- Sets the distance between two ball bearings' inner rings on a motor shaft, and stops the front ring as the shaft is pressed into it.
- Datum: rear face of the front inner ring. The rear ring's face is 4.1 mm behind it.
- Shaft through the middle: 3.003 mm.
- Inner rings: 4.3 mm outside, 0.1 mm chamfer at the bore. The bearings' fixed shields begin at 4.5 mm.
- A fixed bore of 6.2 mm surrounds the piece; at the rear end a shim and spring narrow it to 5.8 mm.
- It turns with the shaft at up to 8,400 rpm.
- Axial force while pressing: about 150 N.
- Dry, clean air. 20,000 a year.

This is a plain ring whose length matters, because it fixes the bearings' spacing. Brass C360 cuts cleanly, so it is drilled, turned and parted from bar, then faced to 4.1 mm.

The outside is 4.2 mm, a little under the inner rings' 4.3 mm. The spacer therefore touches the turning rings only and stays 0.15 mm clear of the shields' bore. The shim and spring round its rear end are 0.8 mm away.

The 3.05 mm bore slides over the journal with 0.047 mm of play, so it goes on by hand and doesn't disturb the rotor.

All edges carry a 0.1 mm chamfer, which keeps burrs off the ring faces. The faces then bear between 3.25 and 4.0 mm, an area of 4.3 mm². Pressing at 150 N puts 35 MPa on them, low for this brass.

The model, in build123d:

```python
"""Spacer. The stop for the front inner ring as it is pressed on."""

from build123d import *

BEARING_W = 3
SPACER_D = 4.2  # it touches the inner rings only
SPACER_BORE = 3.05
EDGE_BREAK = 0.1
BOSS_H = 2.3
TUBE_END = 8
SEAT_CHAMFER = 0.2
FRONT_BEARING_Z = -BOSS_H
REAR_BEARING_Z = TUBE_END - SEAT_CHAMFER - BEARING_W
SPACER_Z = FRONT_BEARING_Z + BEARING_W
SPACER_L = REAR_BEARING_Z - SPACER_Z
ON_FLOOR = (Align.CENTER, Align.CENTER, Align.MIN)

with BuildPart() as spacer:
    Cylinder(SPACER_D / 2, SPACER_L, align=ON_FLOOR)
    Hole(SPACER_BORE / 2)
    chamfer(spacer.edges().filter_by(GeomType.CIRCLE), EDGE_BREAK)

result = spacer.part
```
